A sheet-metal chain guard has to stand off from the conveyor's drive plate and gearmotor, whose faces are level. One M6 screw runs from the guard into each, through a slot in the guard 11.6 mm long and 6.6 mm wide. You are designing what goes round each screw, so that tightening it does not pull the guard in.

The distance from those faces to the inside of the guard is 91.5 mm. The nearest moving part, a sprocket, passes 14 mm from the screw's centre line. The guard weighs little, so the screw's own clamping force, up to 8 kN, is the load. 200 a year, in a dry hall.

The part only has to be the right length and not crush, so a sawn piece of tube does it. No other process would be cheaper at 200 a year.

The length is 91.5 mm, cut square at both ends. The tube is 12 mm outside and 8 mm inside. The bore clears the M6 screw by 1 mm all round, so it threads on easily over that length. The section is π/4 x (12² - 8²) = 63 mm², and 8 kN presses it with 127 MPa, well under the 235 MPa yield of S235. At the guard, the slot leaves about 42 mm² of the end to bear on, which makes 190 MPa there, still under yield.

At 6 mm radius it stays 8 mm clear of the sprocket. The ends are deburred, so that they seat flat, and the tube is zinc-plated.

The model, in CadQuery:

```python
"""Guard spacer."""

import cadquery as cq

FRAME_HALF = 300
FISH_THICK = 6
GUARD_X = -399


DRIVE_FACE = FRAME_HALF + FISH_THICK
GUARD_THICK = 1.5
SPACER_LENGTH = -GUARD_X - GUARD_THICK - DRIVE_FACE
SPACER_TUBE = (8, 12)

bore, outside = SPACER_TUBE
result = cq.Workplane("XY").circle(outside / 2).circle(bore / 2).extrude(SPACER_LENGTH)
```
